This plate closes the outer side of a sprung wheel carrier on a store robot and holds the outer end of the wheel's axle. Measured from the axle, it joins four guide blocks with M6 threads 115 mm ahead and behind, at 9 and 88 mm up, and a cross-piece with two M5 threads 45 mm ahead and behind, at 122 mm up. An axle cap enters it on the axle line with a 21.5 mm pilot, 5 mm long, and has three M4 screws on a 35 mm circle, one straight above the axle. At worst the plate takes about 360 N from the wheel. It is exposed to knocks and wet floors, may reach 60 mm below the axle and 130 mm ahead and behind, as the robot's rear cover begins 133 mm from the axle and its deck 135 mm, and we need 200 a year.

The plate is flat and every interface is a hole, so I laser cut it from 5 mm aluminium 5052, tap the cap's three M4 holes in a jig, tumble it and powder coat it against wet floors. The thickness matches the cap's 5 mm pilot. If the cap slips, 360 N presses on 21.5 × 5 mm, about 3 MPa.

The outline follows the holes. It is 256 mm long, which leaves 13 mm from the block screws' centres to the ends, and it reaches 130 mm above the axle to cover the cross-piece. Below, it goes down 48 mm only around the axle and slopes up to 3 mm under axle height at the ends, where it has nothing lower to join. The corners are rounded to 6 mm because the plate is exposed. The pilot hole is 22 mm, which gives the cap's pilot 0.5 mm of play, so a laser-cut hole will do.

CAD program (OpenSCAD, mm):

```openscad
// Outer cheek.

$fn = 96;

SIDES = [1, -1];
CLEAR_5 = 5.5;
CLEAR_6 = 6.6;
CHEEK_T = 5;
CHEEK_HALF = 128;
CHEEK_TOP = 130;
CHEEK_KNEE = -3;
CHEEK_FOOT = [55, -48];
BRIDGE_TOP = 127;
BRIDGE_T = 10;
BRIDGE_SCREW_Y = 45;
BLOCK_Z = [9, 88];
HUB_CAP_PILOT = 22;
HUB_CAP_PCD = 35;
ROD_Y = 115;

HUB_CAP_HOLES = [for (a = [0, 120, 240]) HUB_CAP_PCD / 2 * [sin(a), cos(a)]];

module holes(d, places) {
    for (p = places)
        translate(p) circle(d = d);
}

// A side plate of the wheel carrier, about the axle.
module cheek_outline() {
    half = [CHEEK_FOOT, [CHEEK_HALF, CHEEK_KNEE], [CHEEK_HALF, CHEEK_TOP]];
    difference() {
        offset(r = 6) offset(delta = -6)
            polygon(concat(half, [for (i = [2:-1:0]) [-half[i][0], half[i][1]]]));
        holes(CLEAR_6, [for (s = SIDES, z = BLOCK_Z) [s * ROD_Y, z]]);
        holes(CLEAR_5, [for (s = SIDES) [s * BRIDGE_SCREW_Y, BRIDGE_TOP - BRIDGE_T / 2]]);
    }
}

module outer_cheek() {
    linear_extrude(CHEEK_T)
        difference() {
            cheek_outline();
            holes(HUB_CAP_PILOT, [[0, 0]]);
            holes(4, HUB_CAP_HOLES);
        }
}

outer_cheek();
```
